Three thousand a year are needed of the part that links a thyristor wafer's cathode side to its cooler, carrying 420 A mean, about 600 W of heat and a 20 kN clamp force, which must reach the wafer's 52 mm contact at 6 to 15 MPa. Measured inwards from the cooler face, which is 63 mm across with a central pin hole 3.5 mm wide and 2.5 mm deep, it meets a 0.4 mm sealing lid with a 56.2 mm hole at 2.05 mm, gas-tight; a disc spring of 52.4 mm bore, pushing outwards with about 310 N, at 3.85 mm; and a 52 mm molybdenum disc, pressed on dry, at 10.66 mm. Rings of 52.2 mm bore surround it between spring and disc, a flange of 65.6 mm bore surrounds the cooler end, and it works in dry air outside the lid and nitrogen inside.

Force, current and heat all run straight through, so the pole is solid copper. Even if it were only as wide as its stem, it would lose 600 W x 0.0107 m / (390 W/mK x 0.00212 m²), or about 8 K.

Every neighbour is round and sits on one axis, which makes it a turned part with three diameters. The 63 mm head overhangs the 56 mm neck by 3.5 mm, a ledge under which the lid is brazed. The neck then drops to a 52 mm stem, and the 2 mm shoulder takes the spring. The root radius there is 0.2 mm, which the spring's 52.4 mm bore just clears.

The stem matches the wafer's contact. A 0.3 mm chamfer keeps a burr off the molybdenum and leaves 51.4 mm bearing: 20,000 N / 2,075 mm² = 9.6 MPa, inside the range.

It is lapped after brazing, because dry contacts need flat faces, then nickel plated against oxidation.

The part in CadQuery (millimetres):

```python
"""Cathode pole."""

import cadquery as cq

POLE_D, CELL_H, CENTRE_HOLE_D = 63, 26, 3.5
CENTRE_HOLE_DEPTH = 2.5
POLE_CHAMFER, POLE_ROOT_R = 0.3, 0.2
POLE_HEAD, NECK_D, STEM_D = 2, 56, 52  # the lid is brazed under the head, round the neck; the stem points at the wafer
ANODE_H = 11
WAFER_T = 0.54
ANODE_DISC_T, CATHODE_DISC_T = 2.4, 1.4
SEAT_T = 0.8
SPRING_T = 0.8
SPRING_CONE = 0.7
SPRING_SQUEEZE = 0.4
SHEET = 0.4
GATE_T = 0.5
BRAZE = 0.05  # foil in each joint
GATE_INSULATOR_H = 3.5
Z_CATHODE_FLANGE = CELL_H - POLE_HEAD
Z_DIAPHRAGM = Z_CATHODE_FLANGE - BRAZE
Z_GATE_INSULATOR = Z_DIAPHRAGM - SHEET - BRAZE - GATE_INSULATOR_H
Z_GATE = Z_GATE_INSULATOR - BRAZE - GATE_T
Z_WAFER = ANODE_H + ANODE_DISC_T
Z_CATHODE_DISC = Z_WAFER + WAFER_T
Z_STEM = Z_CATHODE_DISC + CATHODE_DISC_T
Z_SEAT = Z_GATE + 2 * SEAT_T
Z_SHOULDER = Z_SEAT + SPRING_T + SPRING_CONE - SPRING_SQUEEZE
CATHODE_STEPS = [(POLE_D, POLE_HEAD), (NECK_D, CELL_H - Z_SHOULDER), (STEM_D, CELL_H - Z_STEM)]


def root(across, z):
    """Selects the circle where a step of this diameter meets the shoulder at z."""
    r = across / 2 + 0.5
    return cq.selectors.BoxSelector((-r, -r, z - 0.1), (r, r, z + 0.1), boundingbox=True)


pole = cq.Workplane("XY")
for across, end in CATHODE_STEPS:
    pole = pole.union(cq.Workplane("XY").circle(across / 2).extrude(end))

result = (
    pole.edges(root(NECK_D, POLE_HEAD) + root(STEM_D, CELL_H - Z_SHOULDER))
    .fillet(POLE_ROOT_R)
    .faces("<Z or >Z")
    .edges()
    .chamfer(POLE_CHAMFER)
    .faces("<Z")
    .workplane(origin=(0, 0, 0))
    .hole(CENTRE_HOLE_D, CENTRE_HOLE_DEPTH)
)
```
